This cap closes either end of a ball carriage and turns two ball rows round. Sizes in mm: out from the rail's middle / down from the table.

- Rail: 12 wide, top at 5; grooves radius 1.19 at 6.4/7.5, with 1 wide slots in to 4.5.
- Body end, 27 wide, 10 high: 2.381 balls leave at 6.4/7.5 and return at 10.6/7.5 through 2.9 mouths. Holes 1.6, 1.8 deep, at ±11.3/3 and 2.2/1.9. M2 screws at ±7.3/2.8.
- Half-spool inside each turn: radius 1.52, height 3.44, axis 8.5 out.
- Wire, 0.5, each side: arrives at 4.9/7.5, turns outward 4.55 from the body, runs to 10.2, hooks up to 5.7. Hold it.
- Seal plate on the outer face: 1.1 holes at ±8.8/4.9; rubber heads 1.5 x 0.8 behind it at ±3.6/2.35 and ±10.9/3.2.

Syringe oil from 0/2.5 must reach both turns. -10 to 80 °C; 400,000 yearly.

Acetal slides well against steel balls and moulds accurately. The mould opens along the rail, so the turns open toward the body, with 0.6° draft outside.

The cap is 5 thick, which sinks the wire just below the outer face. Its grooves are 0.46 wide, so the 0.5 wire grips.

The ball path is 2.6 wide. Scoops of 1 radius enter the rail's grooves, and a tongue on each lies on the wire, so no ball drops between them. The spool pockets are 1.5 by 3.4, a light press.

Three oval pegs locate it. The outer two fit closely only in height and the middle one only sideways, so shrinkage and heat don't jam them.

Oil enters a 2 mm hole and divides in a channel 1 wide and 0.5 deep in the inner face, passing round the screws. Pockets 3.5 deep from outside even the walls and take the rubber heads. Two 1 mm pilots centre the plate.

The part in CadQuery (millimetres):

```python
"""End cap. Its face on the body lies at x = 0, its outer face at x = CAP_T; y runs out from the rail's middle, z down from the table."""

import math
import cadquery as cq

ROW_Y, ROW_Z = 6.4, 7.5  # centre line of a loaded row
TURN_R, PATH_D = 2.1, 2.6  # turns and return bores
TURN_Y, RETURN_Y = ROW_Y + TURN_R, ROW_Y + 2 * TURN_R
BODY_H = 10
FLOOR_Z = 4.3
FLOOR_R = 1
SCREW_Y, SCREW_Z = 7.3, 2.8
PEG_Y = 11.3
PEG_Z = 3
MID_PEG = (2.2, 1.9)
CAP_T, CAP_W, CAP_Z, CAP_CHANNEL, CAP_CHAMFER, CAP_CORNER = 5, 26.6, 0.4, 12.8, 0.5, 1
DRAFT, ROOT_R = 0.6, 0.35  # the cored pockets take twice the draft
SCOOP_R, SCOOP_X, TONGUE_X = 1, 1.55, 1  # a tongue on each scoop reaches down to the wire, so that the balls land on the turn's wall
FLARE_D, FLARE_END, FLARE_L = 3, 2.2, 1  # lead-in where a turn meets its return bore
PEG_D, PEG_OVAL, PEG_L, PEG_LEAD = 1.5, 1, 1.2, 0.2  # oval pegs: the outer two set the height, the middle one the side
PILOT_Y = 8.8
PILOT_Z = 4.9
PILOT_D = 1
PILOT_L = 0.35
SCREW_HOLE = 2.4
OIL_D, OIL_Z = 2, 2.5  # oil hole
OIL_W, OIL_DEEP, OIL_RING, OIL_PASS_Z = 1, 0.5, 3, 3.2  # oil channel in the inner face; it passes the middle peg
OIL_WELL, OIL_WELL_DEEP = 1.8, 1  # it also takes the return guide's gate mark
CORES, CORE_DEEP, CORE_R = [(3.6, 2.35, 3.2, 1.9), (10.9, 3.2, 2.6, 3)], 3.5, 0.5  # y, z, width, height
NICK_Y, NICK_W, NICK_L = 2.2, 0.2, 1.4  # two fine nicks in the channel's floor
GUIDE_R = 1.5
GUIDE_H = 3.4
WIRE_D, WIRE_Y, WIRE_BEND = 0.5, 4.9, 0.8
WIRE_SLOT, WIRE_DEEP, LEG_RELIEF = WIRE_D - 0.04, 0.7, 0.2  # the floor falls away under each leg, which springs to take up the length
HOOK_Y, HOOK_Z = 10.2, 5.7  # hooked ends under the seals, on legs long enough to spring over the caps
SIDES = (1, -1)


def both(y, z):
    """A place on each side of the rail."""
    return [(side * y, z) for side in SIDES]


def cap_hollows():
    """All that is sunk into the cap from the body's side: turns, guide pockets, oil channel and nicks."""
    well_z, feed_y = ROW_Z - GUIDE_H / 2 - OIL_WELL / 6, RETURN_Y - OIL_W / 4
    hollows = (
        cq.Workplane("YZ", origin=(0, TURN_Y, ROW_Z))
        .moveTo(0, -GUIDE_H / 2)
        .lineTo(GUIDE_R, -GUIDE_H / 2)
        .lineTo(GUIDE_R, -PATH_D / 2)
        .lineTo(TURN_R, -PATH_D / 2)
        .threePointArc((TURN_R + PATH_D / 2, 0), (TURN_R, PATH_D / 2))
        .lineTo(GUIDE_R, PATH_D / 2)
        .lineTo(GUIDE_R, GUIDE_H / 2)
        .lineTo(0, GUIDE_H / 2)
        .close()
        .revolve(180, (0, 0), (0, -1))
    )
    flare = cq.Solid.makeCone(FLARE_D / 2, FLARE_END / 2, FLARE_L, cq.Vector(0, RETURN_Y, ROW_Z), cq.Vector(1, 0, 0))
    hollows = hollows.union(cq.Workplane(obj=flare))

    path = [(0, OIL_Z), (OIL_D / 2, OIL_PASS_Z), (SCREW_Y - OIL_RING, OIL_PASS_Z), (SCREW_Y, SCREW_Z),
            (TURN_Y, well_z), (feed_y, well_z), (feed_y, ROW_Z - OIL_W)]
    for (y0, z0), (y1, z1) in zip(path, path[1:]):
        along = cq.Plane(origin=(0, (y0 + y1) / 2, (z0 + z1) / 2), xDir=(0, y1 - y0, z1 - z0), normal=(1, 0, 0))
        length = math.dist((y0, z0), (y1, z1))
        hollows = hollows.union(cq.Workplane(along).slot2D(length + OIL_W, OIL_W).extrude(OIL_DEEP))
    hollows = hollows.union(cq.Workplane("YZ").center(SCREW_Y, SCREW_Z).circle(OIL_RING / 2).extrude(OIL_DEEP))
    hollows = hollows.union(cq.Workplane("YZ").center(TURN_Y, well_z).circle(OIL_WELL / 2).extrude(OIL_WELL_DEEP))
    hollows = hollows.union(cq.Workplane("YZ").center(NICK_Y, FLOOR_Z).rect(NICK_W, 2 * NICK_W).extrude(NICK_L))
    return hollows.mirror("XZ", union=True)


def tongues():
    """The scoops' tongues, seen along the rail: they run in its wire slots and lie on the wires."""
    return (
        cq.Workplane("YZ", origin=(TONGUE_X, 0, 0))
        .pushPoints(both(WIRE_Y + WIRE_D / 2 + SCOOP_R / 2, ROW_Z))
        .rect(SCOOP_R, WIRE_SLOT)
    )


side, wall = CAP_W / 2, CAP_CHANNEL / 2
cap = (
    cq.Workplane("YZ")
    .moveTo(-side + CAP_CORNER, CAP_Z)
    .lineTo(side - CAP_CORNER, CAP_Z)
    .lineTo(side, CAP_Z + CAP_CORNER)
    .lineTo(side, BODY_H - CAP_CHAMFER)
    .lineTo(side - CAP_CHAMFER, BODY_H)
    .lineTo(wall + CAP_CHAMFER, BODY_H)
    .lineTo(wall, BODY_H - CAP_CHAMFER)
    .lineTo(wall, FLOOR_Z + FLOOR_R)
    .tangentArcPoint((wall - FLOOR_R, FLOOR_Z), relative=False)
    .lineTo(-wall + FLOOR_R, FLOOR_Z)
    .tangentArcPoint((-wall, FLOOR_Z + FLOOR_R), relative=False)
    .lineTo(-wall, BODY_H - CAP_CHAMFER)
    .lineTo(-wall - CAP_CHAMFER, BODY_H)
    .lineTo(-side + CAP_CHAMFER, BODY_H)
    .lineTo(-side, BODY_H - CAP_CHAMFER)
    .lineTo(-side, CAP_Z + CAP_CORNER)
    .close()
    .extrude(CAP_T, taper=DRAFT)
)

# scoops, which reach into the rail's grooves
scoops = (
    cq.Workplane("YZ", origin=(SCOOP_X, 0, 0))
    .pushPoints(both(ROW_Y, ROW_Z))
    .circle(SCOOP_R)
    .extrude(CAP_T - SCOOP_X, taper=DRAFT)
)
cap = cap.union(scoops).union(tongues().extrude(CAP_T - TONGUE_X))
cap = cap.cut(cap_hollows())

# locating pegs
pegs = (
    cq.Workplane("YZ")
    .pushPoints(both(PEG_Y, PEG_Z))
    .ellipse(PEG_OVAL / 2, PEG_D / 2)
    .pushPoints([MID_PEG])
    .ellipse(PEG_D / 2, PEG_OVAL / 2)
    .extrude(-PEG_L)
    .edges("<X")
    .chamfer(PEG_LEAD)
)
cap = cap.union(pegs)

cap = cap.cut(cq.Workplane("YZ").pushPoints(both(SCREW_Y, SCREW_Z)).circle(SCREW_HOLE / 2).extrude(CAP_T))
cap = cap.cut(cq.Workplane("YZ").center(0, OIL_Z).circle(OIL_D / 2).extrude(CAP_T))

# cored for even walls
for y, z, width, height in CORES:
    core = cq.Sketch().push(both(y, z)).rect(width, height).reset().vertices().fillet(CORE_R)
    cap = cap.cut(
        cq.Workplane("YZ", origin=(CAP_T, 0, 0))
        .placeSketch(core)
        .extrude(-CORE_DEEP, taper=2 * DRAFT)
        .edges("<X")
        .fillet(ROOT_R)
    )

# grooves for the wires' hooks
half_slot = WIRE_SLOT / 2
hooks = (
    cq.Workplane("YZ", origin=(CAP_T, 0, 0))
    .moveTo(WIRE_Y, ROW_Z + half_slot)
    .lineTo(HOOK_Y - WIRE_BEND, ROW_Z + half_slot)
    .tangentArcPoint((HOOK_Y + half_slot, ROW_Z - WIRE_BEND), relative=False)
    .lineTo(HOOK_Y + half_slot, HOOK_Z)
    .tangentArcPoint((HOOK_Y - half_slot, HOOK_Z), relative=False)
    .lineTo(HOOK_Y - half_slot, ROW_Z - WIRE_BEND)
    .tangentArcPoint((HOOK_Y - WIRE_BEND, ROW_Z - half_slot), relative=False)
    .lineTo(WIRE_Y, ROW_Z - half_slot)
    .tangentArcPoint((WIRE_Y, ROW_Z + half_slot), relative=False)
    .close()
    .extrude(-WIRE_DEEP)
    .mirror("XZ", union=True)
)
cap = cap.cut(hooks)

# room for the wire's bend in each scoop, and for its leg to spring
floor = CAP_T - WIRE_DEEP
legs = (
    cq.Workplane("XY", origin=(0, 0, ROW_Z))
    .polyline([(CAP_T, WIRE_Y), (CAP_T, HOOK_Y - WIRE_BEND), (floor, HOOK_Y - WIRE_BEND), (floor - LEG_RELIEF, WIRE_Y + WIRE_BEND),
               (floor - LEG_RELIEF - WIRE_BEND, WIRE_Y)])
    .close()
    .extrude(WIRE_SLOT / 2, both=True)
    .mirror("XZ", union=True)
)
cap = cap.cut(legs)

pilots = (
    cq.Workplane("YZ", origin=(CAP_T, 0, 0))
    .pushPoints(both(PILOT_Y, PILOT_Z))
    .circle(PILOT_D / 2)
    .extrude(PILOT_L)
    .edges(">X")
    .chamfer(PEG_LEAD / 2)
)
cap = cap.union(pilots)

result = cap
```
